Please design the axle between a gearmotor and a drive wheel of a 90 kg indoor robot. We need 10 a year.

Datum: the motor's mounting face, z outwards.

- The motor's pilot stands out to z 2. Its 12 mm shaft ends at z 31, with a 4 mm key from z 4 to 20 that reaches 7.5 from the axis.
- Two 6004 bearings (20 × 42 × 12) lie at z 7 to 19 and 41 to 53. A spacer fills the room between their inner rings.
- The block's bore is 42 up to z 53, then 36 to z 56. The axle goes in from the motor's side with both bearings already on it.
- The wheel hub has a 20 mm bore from z 65 to 111, keyed 6 × 6 × 32 about z 88.

Loads: 440 N radially at z 88, 120 N sideways at the tread (radius 100), and 25 Nm of peak torque. The hall is dry but dusty.

The motor must only turn the wheel, so the axle takes the bending between its own bearings. At the outer bearing's edge that is 440 × 35 mm plus 12 Nm, 27.4 Nm in all. A solid 20 mm section sees 35 MPa, easy for C45. The piece is turned from both ends and blackened.

A collar of 26, from z 53 to 65, separates bearing and hub. It passes the 36 bore. The outer bearing is pressed onto 20.01. The inner one slips onto 19.97 and is bonded, so the first can pass over its seat. A circlip groove of 19 keeps both on.

The motor's end is bored 12.02 with a slotted keyway, and a 5 mm cross hole at z 22 lets the slotting tool run out. The axle starts at z 2.5, clear of the pilot.

It ends at z 110, 1 mm inside the hub, so an M8 screw and washer clamp the hub against the collar and not the axle's end.

The model, in CadQuery:

```python
"""Axle."""

import cadquery as cq

FAR = 2000                          # past the end of any piece
BEARINGS = {"6004": (20, 42, 12), "6802": (15, 24, 5), "6808": (40, 52, 7), "688": (8, 16, 5)}
SHAFT_GRIP = 0.01
AXLE_BEARINGS = (7, 41)
AXLE_START = 2.5
AXLE_END = 110
AXLE_COLLAR = 26
WHEEL_SEAT = 65
MOTOR_SHAFT_D = 12
AXLE_TAP = 19
AXLE_SEAT_END = 33
MOTOR_SEAT_D = 12.02
MOTOR_KEY_SEAT = 4.02
MOTOR_KEY_Z = (4, 20)
MOTOR_KEYWAY = 7.8
RUN_OUT_D = 5
CIRCLIP_D, CIRCLIP_T = 19, 1.2      # DIN 471, 20 x 1.2
KEY, KEY_SEAT, KEY_L, KEY_Z, KEY_DEPTH = 6, 5.98, 32, 88, 3.5   # DIN 6885 A, seat P9

AXLE_BORE, BEARING_D, BEARING_W = BEARINGS["6004"]
AXLE_D = AXLE_BORE + SHAFT_GRIP
AXLE_SLIP_D = AXLE_BORE - 0.03
BLOCK_SEAT = AXLE_BEARINGS[1] + BEARING_W
RUN_OUT_Z = MOTOR_KEY_Z[1] + 2
CIRCLIP_Z = AXLE_BEARINGS[0] - CIRCLIP_T

# (diameter, z), with the end chamfers drawn in
AXLE = [
    (MOTOR_SEAT_D, AXLE_START + 0.5), (MOTOR_SEAT_D + 1, AXLE_START),
    (AXLE_SLIP_D - 1, AXLE_START), (AXLE_SLIP_D, AXLE_START + 0.5),
    (AXLE_SLIP_D, CIRCLIP_Z - 0.1), (CIRCLIP_D, CIRCLIP_Z - 0.1),
    (CIRCLIP_D, CIRCLIP_Z + CIRCLIP_T), (AXLE_SLIP_D, CIRCLIP_Z + CIRCLIP_T),
    (AXLE_SLIP_D, AXLE_BEARINGS[1] - 1), (AXLE_D, AXLE_BEARINGS[1]),
    (AXLE_D, BLOCK_SEAT), (AXLE_COLLAR, BLOCK_SEAT),
    (AXLE_COLLAR, WHEEL_SEAT), (19.98, WHEEL_SEAT),
    (19.98, AXLE_END - 1), (19.98 - 2, AXLE_END), (8, AXLE_END),
    (8, AXLE_END - AXLE_TAP), (6.8, AXLE_END - AXLE_TAP),
    (6.8, AXLE_END - AXLE_TAP - 4), (0, AXLE_END - AXLE_TAP - 5.2),
    (0, AXLE_SEAT_END + 2.7), (MOTOR_SHAFT_D - 0.2, AXLE_SEAT_END + 0.55),
    (MOTOR_SHAFT_D - 0.2, AXLE_SEAT_END), (MOTOR_SEAT_D, AXLE_SEAT_END),
]

axle = (
    cq.Workplane("XZ")
    .polyline([(d / 2, z) for d, z in AXLE])
    .close()
    .revolve(360, (0, 0), (0, 1))
)

key_seat = (
    cq.Workplane("XZ", origin=(0, KEY_DEPTH - 10, 0))
    .center(0, KEY_Z)
    .slot2D(KEY_L - KEY + KEY_SEAT, KEY_SEAT, 90)
    .extrude(FAR)
)

motor_keyway = cq.Workplane("XY").box(
    MOTOR_KEYWAY, MOTOR_KEY_SEAT, RUN_OUT_Z, centered=(False, True, False)
)

# where the slotting tool runs out
run_out = cq.Workplane("YZ").center(0, RUN_OUT_Z).circle(RUN_OUT_D / 2).extrude(FAR)

result = axle.cut(key_seat).cut(motor_keyway).cut(run_out)
```
